This is the insulating housing of a 1000 V DC fuse link. It is filled with quartz sand and keeps the two live ends apart while arcs burn inside. Sizes count from its long axis.

- Length 61 mm between flat ends. Each end takes a gasket and a metal plate 49 mm square.
- Each plate is held by four ST3.5 × 16 screws (1.3 mm pitch) on a 39 mm square; 3 mm of their length lies in plate and gasket.
- A copper foot must pass through lengthwise: x ±15.5, y −10.3 to +16.2 mm, with the two +y corners cut by 4 mm.
- Silver strips reach x ±14, y −4.7 to +7.1 mm (−9.1 to +11.5 mm at their welded ends), and need at least 3 mm of sand to the wall.
- Outside no more than 52 × 53 mm.
- Gas at 3 bar; arcs in the sand.
- At least 14 mm of creepage between the ends.
- 100,000 a year.

Arcs, heat and 1000 V call for a ceramic. Steatite can be pressed as a plain tube, then drilled and tapped while it is still soft.

The outside is 50 mm square and the cavity 38 mm, which leaves 5 mm of sand beside the strips and 3.7 mm at their welded ends. Across the 6 mm wall, 3 bar gives about 6 MPa, far below the ceramic's strength. The cavity's 12 mm corner radii clear the foot by 1.8 mm and leave 3.8 mm of ceramic beside each thread.

The screw holes are blind. At 17 mm deep they give the 13 mm of screw 4 mm to spare, and leave 27 mm solid between the two ends' holes.

Firing scatters sizes by about 1%, so the threads are cut 3.7 mm across for a 3.5 mm screw, with 0.2 mm of end play. Their mouths are countersunk. The outside is glazed, and the ends are ground flat for the gaskets.

The model, in CadQuery:

```python
"""Body."""

from math import radians, tan
import cadquery as cq

BODY_W, BODY_L, BODY_R, BODY_CHAMFER = 50, 61, 6, 1
CAVITY_W, CAVITY_R = 38, 12
PILOT_D, PILOT_DEPTH, TAP_D, TAP_CREST, TAP_MOUTH = 2.8, 17, 3.7, 0.2, 4.2
PLATE_T = 2.5
GASKET_T = 0.5
CORNER_PITCH = 39
CORNER_L = 16
THREAD_PITCH = 1.3
THREAD_ROOT = 2.6
THREAD_FLANK = 30
PLATE_Z = BODY_L / 2 + GASKET_T + PLATE_T  # outer face, from the middle
FLANK = tan(radians(THREAD_FLANK))
CORNERS = [(x * CORNER_PITCH / 2, y * CORNER_PITCH / 2) for x in (-1, 1) for y in (-1, 1)]


def thread_groove(mouth_d, floor_d, floor_w, start):
    """The turns of a groove along a corner screw, from so far under its head to past its tip."""
    mouth_w = floor_w + abs(floor_d - mouth_d) * FLANK
    helix = cq.Wire.makeHelix(THREAD_PITCH, THREAD_PITCH, floor_d / 2)
    turn = (
        cq.Workplane("XZ")
        .polyline([(mouth_d / 2, -mouth_w / 2), (floor_d / 2, -floor_w / 2), (floor_d / 2, floor_w / 2), (mouth_d / 2, mouth_w / 2)])
        .close()
        .sweep(cq.Workplane(obj=helix), isFrenet=True)
        .val()
    )
    return [turn.moved(cq.Location((0, 0, -start - (n + 1) * THREAD_PITCH))) for n in range(int(CORNER_L / THREAD_PITCH))]


thread = thread_groove(THREAD_ROOT, TAP_D, TAP_CREST, THREAD_PITCH)
cavity = cq.Workplane("XY").box(CAVITY_W, CAVITY_W, BODY_L).edges("|Z").fillet(CAVITY_R)
body = (
    cq.Workplane("XY")
    .box(BODY_W, BODY_W, BODY_L)
    .edges("|Z")
    .fillet(BODY_R)
    .faces("|Z")
    .edges()
    .chamfer(BODY_CHAMFER)
    .cut(cavity)
)
for end in ("<Z", ">Z"):
    body = body.faces(end).workplane(origin=(0, 0, 0)).pushPoints(CORNERS).cskHole(PILOT_D, TAP_MOUTH, 90, PILOT_DEPTH)

grooves = [
    turn.moved(cq.Location((0, 0, 0), (0, 1, 0), angle) * cq.Location((x, y, PLATE_Z)))
    for angle in (180, 0)
    for x, y in CORNERS
    for turn in thread
]

result = cq.Workplane(obj=body.val().cut(*grooves))
```
